- Carries the rear end of a cross beam above a long beam. Two per machine, so 24 a year.
- Datum for heights: the long beam's top.
- At the top, a welded plate 160 × 80 mm takes the cross beam; its underside is 465 mm up.
- The post is held from one side by a welded pad, 120 mm high, with its middle 30 mm below the datum on one post and 80 mm on the other.
- One of the two also carries an arm 40 mm high, with its middle 215 mm below the datum.
- A cable duct 80 mm wide is screwed to the face away from the pad, with M5 screws 112.5 and 332.5 mm up.
- Load: 400 N sideways at 545 mm when the beam accelerates. The top should move by less than 0.1 mm.

Stiffness rules here, not strength. On the post with the lower pad, the pad's upper edge is 20 mm below the datum, so the post stands free for 565 mm up to the load. Square tube 80 × 80 × 6 mm moves by 400 × 565³ / (3 × 210,000 × 1.56 million) = 0.07 mm there, and the stress is only about 6 MPa. The 80 mm face also suits the top plate and the duct.

Both posts are alike, 705 mm long: from the plate at 465 mm down to 240 mm below the datum, 5 mm under the arm that only one of them has.

It is S235, sawn square. The lower end stays open, so welding traps no gas. Two M5 threads for the duct are tapped through the 6 mm wall, in a jig after welding, and the post is painted with its plates.

The part in FreeCAD (millimetres):

```python
"""Rear post, drawn lying along x: +x is up, and x = 0 is its middle, 112.5 above the long beam's top. Its cable duct is screwed to the face toward +z."""

import FreeCAD as App
import Part
from FreeCAD import Vector

Z = Vector(0, 0, 1)


def row(count, pitch, middle=0):
    return [middle + (k - (count - 1) / 2) * pitch for k in range(count)]


EDGE_BREAK = 0.25  # on cut edges; long tubes, profiles and folded sheets are too large for tumbler and mill, and are brushed to it by hand
CROSS_TUBE = (80, 100, 6)
POST_TUBE = (80, 80, 6)
TUBE_CORNER = 1.5  # corner radius in walls
BEAM_TOP = 875
CAP_PLATE = (160, 80, 15)
CROSS_TOP = 1470
CROSS_H = CROSS_TUBE[1]
POST_W = POST_TUBE[0]
POST_FOOT = -240
REAR_POST_L = CROSS_TOP - CROSS_H - 2 * CAP_PLATE[2] - BEAM_TOP - POST_FOOT
POST_DUCT_X = 110


def holes(part, points, way, d, depth):
    return part.cut([Part.makeCylinder(d / 2, depth, p, way) for p in points])


def end_edges(part, length):
    """The cut edges at both ends of a length of one section."""
    return [e for e in part.Edges if abs(e.CenterOfMass.x) > length / 2 - 0.01]


def rounded_bar(w, h, radius, length):
    """Solid bar along x about its middle, with its long edges rounded."""
    bar = Part.makeBox(length, w, h, Vector(-length / 2, -w / 2, -h / 2))
    return bar.makeFillet(radius, [e for e in bar.Edges if abs(e.CenterOfMass.x) < 0.01
                                   and abs(e.CenterOfMass.y) > w / 2 - 0.01
                                   and abs(e.CenterOfMass.z) > h / 2 - 0.01])


def tube(section, length):
    """Hollow section along x about its middle."""
    w, h, wall = section
    outer = rounded_bar(w, h, TUBE_CORNER * wall, length)
    inner = rounded_bar(w - 2 * wall, h - 2 * wall, (TUBE_CORNER - 1) * wall, length)
    part = outer.cut(inner).Solids[0]
    return part.makeChamfer(EDGE_BREAK, end_edges(part, length))


POST_DUCT_BOLT_D, POST_DUCT_BOLT_L = 5, 8
POST_DUCT_SEATS = [Vector(x, 0, POST_W / 2 + 2) for x in row(2, 220, POST_DUCT_X)]

post = tube(POST_TUBE, REAR_POST_L)
result = holes(post, POST_DUCT_SEATS, -Z, POST_DUCT_BOLT_D, POST_DUCT_BOLT_L + 20)
Part.show(result)
```
